The head of a guide robot turns on this spindle, and its wires run down the middle: a bundle of up to 12 mm, which must not chafe.

From the spindle's bottom end, in mm: a toothed pulley of 25 bore sits from 4 to 25, then a 6805 bearing (25 bore, 7 wide) from 25 to 32, a loose spacer, and a second 6805 from 46 to 53. The whole stack goes on from below and must be held together. At 60 a 5 mm dowel points ahead as a turning stop. At 109 the head's bracket sits on top, with four M3 screws on 28 × 20. Above the bearings, a collar of 34 bore surrounds the spindle up to 64. From 55 up it is cut away ahead, so that the dowel can swing 48° either way before it strikes.

The worst push on the face is 50 N, 195 above the bottom end. We build 100 robots a year, for indoor use.

Wires through the middle mean a hollow spindle. I turn it from 6061-T6 bar, 109 mm long, with a 16 mm bore. Both mouths open to 18 mm, so there is no sharp edge against the insulation there.

Bending is greatest just above the upper bearing: 50 × 142 = 7.1 N m. On a 25 mm tube with a 16 mm bore that is under 6 MPa, so aluminium is ample.

A shoulder, where the diameter grows to 28.5 mm, is the stop for the stack. Only the upper bearing's seat is a light press fit, at 25.006 mm. Everything below is 24.98 mm, so the lower bearing and pulley slide on. A circlip groove below the pulley closes the stack.

The top flange is 44 mm across and 6 mm thick, with four M3 threads for the bracket. The dowel's hole is 4.98 mm, for a press fit, and goes through one wall only, to leave the wires free. A plain hole would break into the bore with a sharp edge, which can chafe them, so that edge is rounded by 0.3 mm before the dowel goes in. The wall is 6.25 mm thick and the hole has no floor, so the spindle itself can't stop the dowel short of the wires. The press does: the dowel is 16 mm long, and its punch has a pocket 10.5 mm deep and lands on the spindle when the dowel is 5.5 mm in, 0.75 mm short of the bore. The punch is 9 mm across, to fit the collar's cut-away. The press's anvil backs the spindle just above the collar, not the housing, to keep most of the force off the bearings.

The part in build123d (millimetres):

```python
"""Neck spindle."""

from build123d import *

SIDES = (1, -1)  # the robot's left is +x
UP = (0, 0, 1)
ON, UNDER = (Align.CENTER, Align.CENTER, Align.MIN), (Align.CENTER, Align.CENTER, Align.MAX)
LEAD_IN = 0.5
K5 = 0.006
SLIDE = 0.02
PRESS = 0.02
HOUSING_LIP = 2
B6805 = (25, 37, 7)
FLANGE_T = 6
BRIDGE_TOP = 1216
NECK_HOUSING_H = 30
SPINDLE_Z, SPINDLE_TOP, SPINDLE_BORE, SPINDLE_NECK, SPINDLE_FLANGE, YOKE_PITCH = 1191, 1300, 16, 28.5, 44, (28, 20)
PIN_Z = 1251
PIN_D = 5
PIN_EDGE_R = 0.3  # where the dowel's hole meets the wires' bore
BELT_Z = 1199.5
BELT_W = 6


def at(point, way=UP):
    """A place whose z points along way, with its x level."""
    level = Vector(UP).cross(Vector(way))
    return Plane(point, level if level.length > 1e-6 else (1, 0, 0), way).location


def grid(across, along, z=0):
    return [Pos(i * across / 2, j * along / 2, z) for j in (SIDES if along else (0,)) for i in (SIDES if across else (0,))]


def each(outer, inner):
    """Every inner place within every outer one."""
    return [a * b for a in (outer if isinstance(outer, list) else [outer]) for b in (inner if isinstance(inner, list) else [inner])]


def lift(z):
    return Pos(0, 0, z)


def drill(places, d, depth, above=0):
    """Holes that go down from each place."""
    with Locations(each(places, lift(above))):
        Cylinder(d / 2, depth + above, align=UNDER, mode=Mode.SUBTRACT)


def rod(d, low, high, mode=Mode.ADD):
    with Locations(lift(low)):
        Cylinder(d / 2, high - low, align=ON, mode=mode)


def half_section(outside, inside=()):
    """The sketch of a turned piece, from (diameter, z) corners that run upward."""
    back = list(inside)[::-1] or [(0, outside[-1][1]), (0, outside[0][1])]
    with BuildSketch(Plane.XZ) as sketch:
        Polygon(*[(d / 2, z) for d, z in [*outside, *back]], align=None)
    return sketch.sketch


def chamfered(d, low, high):
    return ((d - 2 * LEAD_IN, low), (d, low + LEAD_IN), (d, high - LEAD_IN), (d - 2 * LEAD_IN, high))


def make_ring(d, bore, high):
    with BuildPart() as ring:
        rod(d, 0, high)
        rod(bore, 0, high, Mode.SUBTRACT)
    return ring.part


def groove(d, low, wide):
    add(lift(low) * make_ring(2 * d, d, wide), mode=Mode.SUBTRACT)


NECK_SEAT = NECK_HOUSING_H - HOUSING_LIP
SPINDLE_L, SPINDLE_SEAT = SPINDLE_TOP - SPINDLE_Z, BRIDGE_TOP - SPINDLE_Z + NECK_SEAT - B6805[2]  # only the upper bearing is pressed on
SPINDLE = (*chamfered(B6805[0] - SLIDE, 0, 0)[:2], (B6805[0] - SLIDE, SPINDLE_SEAT - 1), (B6805[0] + K5, SPINDLE_SEAT),
           (B6805[0] + K5, SPINDLE_SEAT + B6805[2]), (SPINDLE_NECK, SPINDLE_SEAT + B6805[2]),
           (SPINDLE_NECK, SPINDLE_L - FLANGE_T), (SPINDLE_FLANGE, SPINDLE_L - FLANGE_T), (SPINDLE_FLANGE, SPINDLE_L))
SPINDLE_WAY = ((SPINDLE_BORE + 2, 0), (SPINDLE_BORE, 1), (SPINDLE_BORE, SPINDLE_L - 1), (SPINDLE_BORE + 2, SPINDLE_L))
PULLEY_Z = BELT_Z - BELT_W / 2 - 1.5
SPINDLE_GROOVE = (23.9, PULLEY_Z - SPINDLE_Z - 1.3, 1.3)  # DIN 471 25
SPINDLE_PIN = at((0, -SPINDLE_NECK / 2, PIN_Z - SPINDLE_Z), (0, -1, 0))

with BuildPart() as spindle:
    revolve(half_section(SPINDLE, SPINDLE_WAY), Axis.Z)
    groove(*SPINDLE_GROOVE)
    drill(grid(*YOKE_PITCH, SPINDLE_L), 3, FLANGE_T)
    drill(SPINDLE_PIN, PIN_D - PRESS, SPINDLE_NECK / 2)
    # only the hole's inner edge lies wholly on the front of the bore
    fillet([e for e in spindle.edges() if e.bounding_box().min.Y > -SPINDLE_BORE / 2 - 1 and e.bounding_box().max.Y < -1], PIN_EDGE_R)

result = spindle.part
```
